We need the toothed segment that swings a window regulator's lift arm.

It sits on the main pivot, keyed by an 11 mm square with 1.5 mm corners. The lift arm lies flat against its back and has to be joined to it permanently. It is driven by a pinion of 9 teeth: module 2, 20 degrees, profile shift +0.5, tip radius 11.7 mm, 126 mm from the pivot. Measured from one side of the square, seen from the front, the pinion travels from -29.6 to +60.8 degrees round the segment. At those two points the segment itself must stop it. The pinion's teeth reach 5.8 mm behind the segment's front face.

At motor stall the pinion delivers 9 N m, about 1000 N at the teeth. The place is wet and lightly greased, the whole unit is short of mass, and we build 100,000 a year.

The centre distance and the pinion's shift put the segment on a 116-tooth circle of module 2, with tips at 118 mm. Only the 31 gaps that the 90.4 degree swing uses are cut. Beyond them the rim is left solid at 119.5 mm, so the pinion's teeth find no gap and stop there.

At 4 mm thick the teeth see about 1000 / (4 x 2 x 0.44) = 284 MPa in bending. The pinion's teeth still overlap the back face by 1.8 mm.

The material is case-hardening steel 16MnCr5. It is blanked, and a shaving punch then cuts the teeth square through the full thickness. Only the rim is hardened. The hub stays soft, so that it can be laser welded to the arm, and that weld carries the drive torque instead of the square. As the place is wet, the welded pair is then zinc plated, and baked to drive the hydrogen out of the hard rim.

Two windows leave three spokes and a rim 14.5 mm deep below the tooth roots, which saves mass. Their corners have 4 mm radii for the blanking punch. A 6 mm hole near one end serves as a pilot.

The model, in CadQuery:

```python
"""Sector. The origin lies on the pivot's axis in the back face, and +Z points to the front.

The square is turned -6.3 degrees from X, so the pinion travels from -35.9 to +54.5 degrees here.
"""

import cadquery as cq
from math import acos, asin, atan2, cos, degrees, dist, pi, radians, sin, tan

SLIP = 0.15
BASE_TILT = -2
MODULE, SECTOR_TEETH, SECTOR_AXIS = 2, 116, 25
SECTOR_T, GAPS, BACKLASH = 4, range(-12, 19), 0.15
SECTOR_R, RIM_R = MODULE * (SECTOR_TEETH / 2 + 1), 99
LAND_R = SECTOR_R + 1.5
SECTOR = [(0, 0, 25), (-133, -174.5, -194), (55, -97.1, 8), (0, 0, LAND_R), (52.5, 97.4, 9)]
SECTOR_WINDOWS = [[(36, 10, 4), (94.5, 10, 4), (0, 0, RIM_R), (50, 81, 4), (16.5, 37, 4)],
                  [(25, -30, 4), (58, -75.5, 4), (0, 0, RIM_R), (94, -15, 4), (35, -15, 4)]]
SECTOR_HOLE, SECTOR_HOLE_D = (47, 93), 6  # leaves a web of one thickness
HOOK_R = 3
COILS = [x for turn in range(5) for x in (-11.5 - 3.2 * turn, 9.5 + 2.4 * turn)]  # where a spring, wound round the pivot from a slot in it, crosses X; the square lies in line with that slot
SLOT_ANGLE = degrees(asin(HOOK_R / (-COILS[0] - HOOK_R)))
SQUARE = (11, 11, 1.5)


def polar(r, angle):
    return (r * cos(angle), r * sin(angle))


def tangent(a, b):
    """The ends of a belt's straight run from circle a to circle b."""
    normal = atan2(b[1] - a[1], b[0] - a[0]) - acos((a[2] - b[2]) / dist(a[:2], b[:2]))
    return [(x + r * cos(normal), y + r * sin(normal)) for x, y, r in (a, b)]


def belt(circles):
    runs = [tangent(a, b) for a, b in zip(circles, circles[1:] + circles[:1])]
    outline = cq.Workplane("XY").moveTo(*runs[0][0])
    for (_, end), (following, _) in zip(runs, runs[1:] + runs[:1]):
        outline = outline.lineTo(*end).tangentArcPoint(following, relative=False)
    return outline.close()


def tooth_gap(module, teeth, pitch_r, thinning, pressure=radians(20)):
    """One gap between involute teeth, with a round root, centred on +X."""
    base, deep, top = pitch_r * cos(pressure), pitch_r - module, pitch_r + module * 1.8
    half = pi / 2 / teeth + thinning / (2 * pitch_r) - tan(pressure) + pressure
    radii = [deep + (top - deep) * (k / 5) ** 2 for k in range(6)]
    flank = [polar(r, half + tan(acos(base / r)) - acos(base / r)) for r in radii]
    opposite = [(x, -y) for x, y in reversed(flank)]
    return (
        cq.Workplane("XY")
        .moveTo(*opposite[-1])
        .threePointArc((deep - module / 4, 0), flank[0])
        .spline(flank[1:], includeCurrent=True)
        .lineTo(*opposite[0])
        .spline(opposite[1:], includeCurrent=True)
        .close()
    )


def square_hole(size):
    return cq.Workplane("XY").rect(size[0] + SLIP, size[1] + SLIP).extrude(SECTOR_T).edges("|Z").fillet(size[2])


pitch = 360 / SECTOR_TEETH
sector = belt(SECTOR).extrude(SECTOR_T)

# the uncut lands at both ends stand proud of the teeth
toothed = (
    cq.Workplane("XY")
    .polyline([(0, 0)] + [polar(2 * LAND_R, radians(k * pitch)) for k in (GAPS[0], GAPS[-1])])
    .close()
    .extrude(SECTOR_T)
    .cut(cq.Workplane("XY").circle(SECTOR_R).extrude(SECTOR_T))
)
sector = sector.cut(toothed)

gap = tooth_gap(MODULE, SECTOR_TEETH, SECTOR_R - MODULE, BACKLASH).extrude(SECTOR_T)
for k in GAPS:
    sector = sector.cut(gap.rotate((0, 0, 0), (0, 0, 1), k * pitch))

for window in SECTOR_WINDOWS:
    sector = sector.cut(belt(window).extrude(SECTOR_T))

sector = sector.cut(square_hole(SQUARE).rotate((0, 0, 0), (0, 0, 1), BASE_TILT + SLOT_ANGLE - SECTOR_AXIS))
sector = sector.cut(cq.Workplane("XY").moveTo(*SECTOR_HOLE).circle(SECTOR_HOLE_D / 2).extrude(SECTOR_T))

result = sector
```
